Design the ring that seals an oil filter cartridge on its spigot and carries the cartridge's thrust. Datum: the inner face of the end cap's lip, heights into the cartridge.

- End cap: 50.4 mm collar bore, 0.8 mm radius in the corner at the lip, lip bore 45 mm. The lip forms one side of the seal's groove. The ring is laser-welded to the cap all round at the collar's mouth before the epoxy is poured, so that none reaches the groove.
- Spigot: 44.5 mm, plain, entering through the lip.
- Seal: nitrile O-ring, 44 mm inside, 2.5 mm cord. Aim for about 20% squeeze and at most 85% groove fill.
- Core tube: 50 mm outside, 47.6 mm inside. Seat its end at 4.4 mm, centred; keep its holes, from 11.7 mm, open.
- Epoxy is poured outside the core into the upturned cap, whose rim is at 10.2 mm; an overdose must not enter the bore.
- Load: up to 4.55 kN from the core, 1.6 kN on to the lip.
- Wet oil, to 100 °C.

Squeeze depends on the groove and the guide bore being true to each other, so I turn both in one chucking from stainless 304 tube.

The groove floor is 48.5 mm across. Over the spigot that leaves 2.0 mm for a 2.5 mm cord: 20% squeeze. At 3.3 mm wide the groove is 74% full. It is open toward the lip. The 44.8 mm bore guides the spigot with 0.15 mm a side.

The core sits on a shoulder 1.5 mm wide, at 25 MPa at most. A 47.3 mm neck centres it, with a tapered lead-in, and ends at 11.2 mm. That is 1 mm above the cap's rim, so excess epoxy spills outward first, and it is still short of the core's holes.

The outer corner is rounded 0.8 mm to fit the cap, which leaves a flat only 0.1 mm wide. If that carried all 1.6 kN, it would see 105 MPa, below the steel's yield.

CAD program (build123d, mm):

```python
"""Seal retainer. The groove's floor and its square wall on the clean side; a shoulder seats the core and a neck centres it.

z = 0 is the end cap's outer face beside the collar; the brief's datum, the lip's inner face, is at z = -3.2. Both count into the cartridge.
"""

from build123d import *

CAP_T = 0.8
CORNER_R = 0.8  # the cap's inside corner at the lip; the ring's outer corner is rounded to fit it
COLLAR_D = 52
COLLAR_H = 4
SPIGOT_D = 44.5  # the housing's outlet spigot
GROOVE_D, GROOVE_W, GROOVE_R = 48.5, 3.3, 0.2
BOND = 0.4  # the shoulder's height above the cap's floor
PACK_Z = CAP_T + BOND
CORE_D, CORE_T = 50, 1.2  # bears the collapse rating
RIM_D = COLLAR_D - 2 * CAP_T - 0.1  # slips into the collar
RIM_Z = CAP_T - COLLAR_H  # against the collar's lip
GUIDE_D = SPIGOT_D + 0.3
PILOT_D = CORE_D - 2 * CORE_T - 0.3  # centres the core
NECK_Z = 8  # higher than the cap's rim, so that an overdose of epoxy stays out of the bore
LEAD_L, LEAD_DROP = 1.5, 0.4  # the neck's lead-in for the core

wall_z = RIM_Z + GROOVE_W
with BuildPart() as retainer:
    with BuildSketch(Plane.XZ) as section:
        Polygon((GROOVE_D / 2, RIM_Z), (RIM_D / 2, RIM_Z), (RIM_D / 2, PACK_Z), (PILOT_D / 2, PACK_Z),
                (PILOT_D / 2, NECK_Z - LEAD_L), (PILOT_D / 2 - LEAD_DROP, NECK_Z), (GUIDE_D / 2, NECK_Z),
                (GUIDE_D / 2, wall_z), (GROOVE_D / 2, wall_z), align=None)
        fillet(section.vertices().group_by(Axis.Y)[1], GROOVE_R)
        fillet(section.vertices().group_by(Axis.Y)[0].sort_by(Axis.X)[-1], CORNER_R)
    revolve(axis=Axis.Z)

result = retainer.part
```
